- Stands still on a robot arm's elbow spindle while the outer link swings round it. Its belt turns a 48-tooth wrist pulley back by half the elbow's angle, which keeps the wafer blade's heading.
- Heights count from the top of the elbow bearing's inner ring, 12 x 14.9 mm. The part stands on this ring and passes on the clamping force of a screw in the spindle.
- Spindle: 12 mm, two flats 10.4 mm apart, end at 10.1.
- Screw head: 16 mm across, 1.8 high. It must press on this part, not on the spindle.
- Belt: AT3, 10 mm wide, its middle at 7.3.
- Turning neighbours: a hub, 26 mm across with an 18.5 mm hole, up to 1.5; a cover piece from 12.9.
- Worst belt load: 490 N, when the blade is stalled.
- 15 to 35 °C; 300 a year.

Half the elbow's angle at a 48-tooth wrist asks for 24 teeth here. They have zero-gap grooves, because play would show at the wafer.

The pulley is also a spacer in the bearing's clamped stack. Its foot, 14.5 mm across and 2 high, passes through the turning hub's hole and stands on the inner ring only. The teeth start at 2, half a millimetre above the hub.

The screw presses on a seat at 10.4. The spindle ends at 10.1, so 0.3 mm is left for the screw to pull up. A recess of 16.5 mm sinks its head within the belt's height and leaves 1.9 mm of wall under the tooth roots.

The belt twists the pulley with 490 N x 11.5 mm = 5.6 N m. A bore with two flats takes this without a key, for which the spindle has little room. Small reliefs in its corners clear the edges of the spindle's flats. I turn the piece from toothed aluminium stock and mill the bore.

CAD program (CadQuery, mm):

```python
"""Fixed pulley. Sits on the elbow spindle, inside the outer link."""

import math
import cadquery as cq

EDGE = 0.3  # broken edge and lead-in of turned pieces


class AT3:
    pitch = 3
    land = 0.2
    high = 1.1
    tip = 1.5
    root = 2.53
    groove = 1.1


ELBOW_BEARING = (12, 21, 5, 14.9)
RING_SHOULDER_D = 14.5
FIXED_TEETH = 24
OUTER_PULLEY_Z = 456
OUTER_PULLEY_TOP = 466.6
ELBOW_SEAT_Z = 454
FIXED_SEAT_Z = 464.4
SPINDLE_FLAT = 5.2
FIXED_RECESS_D = 16.5


def pitch_r(teeth, form):
    return teeth * form.pitch / (2 * math.pi)


def tip_d(teeth, form):
    return round(2 * (pitch_r(teeth, form) - form.land), 2)


def groove_corners(teeth, form, over=0):
    """Corners of a pulley's zero-gap groove on +x, as a clockwise loop, from over above its tips: its flanks are those of the belt's tooth."""
    r, flare = tip_d(teeth, form) / 2, (form.root - form.tip) / 2 / form.high
    half = [(r + out, form.root / 2 + out * flare) for out in (over + math.sqrt(r ** 2 - form.root ** 2 / 4) - r, -form.groove)]
    return [(x, -y) for x, y in half] + half[::-1]


z = ELBOW_SEAT_Z
shoulder = (
    cq.Workplane("XY")
    .circle(RING_SHOULDER_D / 2)
    .extrude(OUTER_PULLEY_Z - z)
    .faces("<Z")
    .edges()
    .chamfer(EDGE)
)
rim = (
    cq.Workplane("XY", origin=(0, 0, OUTER_PULLEY_Z - z))
    .circle(tip_d(FIXED_TEETH, AT3) / 2)
    .extrude(OUTER_PULLEY_TOP - OUTER_PULLEY_Z)
    .faces(">Z")
    .workplane()
    .hole(FIXED_RECESS_D, OUTER_PULLEY_TOP - FIXED_SEAT_Z)
    .faces("<Z or >Z")
    .edges()
    .chamfer(EDGE)
)

groove = (
    cq.Workplane("XY", origin=(0, 0, OUTER_PULLEY_Z - z))
    .polyline(groove_corners(FIXED_TEETH, AT3, EDGE))
    .close()
    .extrude(OUTER_PULLEY_TOP - OUTER_PULLEY_Z)
    .val()
)
grooves = cq.Workplane("XY").polarArray(0, 0, 360, FIXED_TEETH).eachpoint(lambda loc: groove.moved(loc))

bore_depth = FIXED_SEAT_Z - z
bore = (
    cq.Workplane("XY")
    .circle(ELBOW_BEARING[0] / 2 + 0.01)
    .extrude(bore_depth)
    .intersect(cq.Workplane("XY").rect(2 * SPINDLE_FLAT + 0.02, RING_SHOULDER_D).extrude(bore_depth))
)
# reliefs for the edges of the spindle's flats
reliefs = cq.Workplane("XY").rarray(7.2, 5.8, 2, 2).circle(1.7).extrude(bore_depth)

result = shoulder.union(rim).cut(grooves).cut(bore.union(reliefs))
```
